This is the live axle of one driving wheel on a small parcel robot. It carries the wheel overhung and takes torque from a belt pulley.

Z runs outward along the axis.

- Two 6001 bearings (12 bore, 8 wide): one at Z -6 to 2, the other at Z -33 to -25.
- Between them sit a 17 wide pulley and a 1 thick spacer ring on either side. A 4 x 4 x 10 key, centred at Z -13, drives the pulley.
- An M5 screw and washer at the inboard end must clamp the whole stack.
- The wheel's hub has a 32 bore register, 3 deep, and seats at Z 21.5. Three M4 screws on a 22 circle come from outside.
- The axle passes a 24 hole in the bearing cover, up to Z 4.
- Load: 200 N on the tyre at Z 19.5, shocks included; 2.4 N m peak.
- 8,000 a year.

I make axle and wheel flange in one piece, turned from C45 bar, so the wheel runs true to the bearing seats. The 12 mm length is ground, and the piece is blackened against rust.

- A 16 mm collar from Z 2 to 14 bears on the outer bearing's inner ring and passes the 24 mm hole with 4 mm all round.
- The flange is 31.96 mm across and 7.5 thick. It enters the 32 mm register with 0.04 of play and gives the three M4 threads their length.
- The inboard end stops at Z -32.5, half a millimetre inside the bearing's face. The washer therefore presses on the bearing and not on the axle. The M5 thread is 13 deep.
- The keyseat is 2.5 deep with round ends.

Bending is greatest inside the outer bearing: 200 N x 21.5 mm on a 12 mm section gives 25 MPa. The bearing bore, not strength, sets the diameter.

The model, in build123d:

```python
"""Axle."""

from math import cos, radians, sin
from build123d import *

HUB_SEAT = 21.5
HUB_PCD = 22
SHAFT_D = 12
RING_D = 16
KEY_W = 4
KEY_DEPTH = 2.5
END_THREAD = 13
FLANGE_D, FLANGE_Z, SEAT_Z, AXLE_END, AXLE_KEY = 32, 14, 2, -32.5, (-16, -10)
FLANGE_PLAY = 0.04


def polar(radius, angle, centre=(0, 0)):
    return centre[0] + radius * cos(radians(angle)), centre[1] + radius * sin(radians(angle))


HUB_SCREWS = [polar(HUB_PCD / 2, 30 + 120 * k) for k in range(3)]
UP = (Align.CENTER, Align.CENTER, Align.MIN)


def keyway(start, end):
    """A DIN 6885 keyseat on the +X side of the axle, between the middles of its round ends."""
    with BuildPart() as part:
        with BuildSketch(Plane.YZ.offset(SHAFT_D / 2 - KEY_DEPTH)):
            with Locations((0, (start + end) / 2)):
                SlotCenterToCenter(abs(end - start), KEY_W, rotation=90)
        extrude(amount=KEY_DEPTH + 1)
    return part.part


with BuildPart() as part:
    for d, z0, z1 in ((SHAFT_D, AXLE_END, SEAT_Z), (RING_D, SEAT_Z, FLANGE_Z), (FLANGE_D - FLANGE_PLAY, FLANGE_Z, HUB_SEAT)):
        with Locations((0, 0, z0)):
            Cylinder(d / 2, z1 - z0, align=UP)
    rims = part.edges().filter_by(GeomType.CIRCLE).sort_by(Axis.Z)
    chamfer([rims[0], rims[-1]], 0.5)
    with Locations(*[(x, y, HUB_SEAT) for x, y in HUB_SCREWS]):
        Hole(2, HUB_SEAT - FLANGE_Z + 0.5)
    with Locations((0, 0, AXLE_END)):
        Cylinder(2.5, END_THREAD, align=UP, mode=Mode.SUBTRACT)
    add(keyway(*AXLE_KEY), mode=Mode.SUBTRACT)

result = part.part
```
